A tool changer's gear housing needs an end closure where the shaft's thin tail comes out. The shaft turns and slides 155 mm. Depths run inward from the housing's end face.

- Yearly need: 200.
- Housing: 78 mm bore, face 98 across, four M5 threads on an 88 circle.
- Tail: 32 mm, with a 32 x 40 x 5 wiper, a 32 x 40 x 5.5 U-ring and a bronze bush 40 outside and 42 long, starting at 10.
- The shaft's 45 mm shoulder stops on the bush's inner end, at 52, with up to 1.5 kN.
- Pinion bush: 68 outside, 17 long behind a rim that rests at 70.7; 3.7 kN sideways.
- At its other end the shaft leaves the housing at 45 mm diameter, so the air inside must breathe. The housing has a 6 mm vent at depth 24, midway between two screws; a 6.5 x 6 felt plug sits behind it.
- A 38 mm joint on the tail comes within 27 mm of the housing.
- Surroundings: coolant mist, fine chips.

The closure also guides the tail, stops the shaft and lets the housing breathe. One turned C45 piece does this, with a 77.96 mm spigot that holds both bushes on one axis.

The shaft bush rests against a step at 10 mm, which takes the stopping force. Its seat ends at 51 mm, so the bush stands 1 mm proud and the 45 mm shoulder lands on bronze, not on steel.

Each stroke changes the air space by 155 x (45² - 32²) x 0.785 = 122,000 mm³, or 0.12 litre. Without a vent that air would work against the seals. An 8 mm drilling runs lengthwise 28 mm from the axis and meets a 6 mm cross hole at the housing's vent, where the felt plug is pressed in.

The flange is 8 mm thick. With the screw heads sunk 5 mm, 3 mm remains under them for 1,500 / 4 = 375 N each. An O-ring on the spigot seals the joint, and the plate is blackened.

The model, in build123d:

```python
"""Rear plate."""

from build123d import *

CHEEK_W = 40
SLIP = 0.04
BREAK = 0.3  # chamfer on the flange's outer edge, on the side toward the housing
GLAND = 2
SEAL_W = 3.15
HOUSING_L = 372
BORE = 78
RACK_X = (108, 278)
BREATHER_X, BREATHER_D = 348, 6
REAR_T = 8
REAR_D = 100
PLATE_CIRCLE, PLATE_SINK = 88, 5
BUSH_Z = 10
REAR_BUSH_L = 42
BUSH_WALL = 4
CARRIER_D = 68
BUSH_RIM_T = 3
END_PLAY = 0.3
GEAR_ROOM = CHEEK_W / 2 + END_PLAY + BUSH_RIM_T
REAR_SPIGOT = HOUSING_L - RACK_X[1] - GEAR_ROOM
LIP_SECTION = 4
LIP_L = 5
LIP_GROOVE_W = 6
WIPER_LIP = 2
WIPER_GAP = 1.5
SHAFT_SEAL_Z = 1.5
PLATE_GROOVE = (BORE - 2 * GLAND, 4, SEAL_W)  # root, start, width
BREATHER_R = 28
BREATHER_Z = HOUSING_L - BREATHER_X
TAIL_D = 32


def land(d, start, end, first=0.0, last=0.0):
    """One diameter with a chamfer at each end; negative chamfers open a bore."""
    return [(d - 2 * first, start)] * bool(first) + [(d, start + abs(first)), (d, end - abs(last))] + [(d - 2 * last, end)] * bool(last)


def gland_bore(d, face, end):
    return land(d + 2 * WIPER_GAP, face, face + WIPER_LIP) + land(d + 0.3, face + WIPER_LIP, end)


def gland_grooves(d, face, seal_z, section=LIP_SECTION):
    """For the wiper and the U-ring."""
    return (d + 2 * LIP_SECTION, face + WIPER_LIP, LIP_L), (d + 2 * section, seal_z, LIP_GROOVE_W)


def end_plate_outline(d, thickness, spigot, shaft, floor, room=(), rim=0.0):
    inside = [*gland_bore(shaft, -thickness, BUSH_Z), *land(shaft + 2 * BUSH_WALL, BUSH_Z, floor), *room]
    return land(d, -thickness, 0, 0.5, rim) + land(BORE - SLIP, 0, spigot, 0, 1), inside + land(CARRIER_D, inside[-1][1], spigot, 0, -0.5)


REAR_PLATE = end_plate_outline(REAR_D, REAR_T, REAR_SPIGOT, TAIL_D, BUSH_Z + REAR_BUSH_L - 1, rim=BREAK)
UP = (Align.CENTER, Align.CENTER, Align.MIN)


def half_section(outside, inside=None):
    """The face that a turned outline is revolved from."""
    inside = inside or [(0, outside[0][1]), (0, outside[-1][1])]
    with BuildSketch(Plane.XZ) as sketch:
        Polygon(*[(d / 2, z) for d, z in outside + inside[::-1]], align=None)
    return sketch.sketch


def ring_section(d, other_d, start, width):
    return half_section(land(max(d, other_d), start, start + width), land(min(d, other_d), start, start + width))


def make_end_plate(outline, shaft, thickness):
    with BuildPart() as part:
        revolve(half_section(*outline))
        for groove in gland_grooves(shaft, -thickness, SHAFT_SEAL_Z):
            revolve(ring_section(shaft, *groove), mode=Mode.SUBTRACT)
        revolve(ring_section(BORE, *PLATE_GROOVE), mode=Mode.SUBTRACT)
        with Locations(Plane.YX.offset(thickness)), PolarLocations(PLATE_CIRCLE / 2, 4, 45):
            CounterBoreHole(2.75, 4.75, PLATE_SINK)
    return part.part


with BuildPart() as part:
    add(make_end_plate(REAR_PLATE, TAIL_D, REAR_T))
    with Locations((0, -BREATHER_R, BREATHER_Z - BREATHER_D)):
        Cylinder(BREATHER_D / 2 + 1, REAR_SPIGOT, align=UP, mode=Mode.SUBTRACT)
    with Locations(Pos(0, -BORE / 2, BREATHER_Z) * Rot(90, 0, 0)):
        Hole(BREATHER_D / 2, BORE / 2 - BREATHER_R)

result = part.part
```
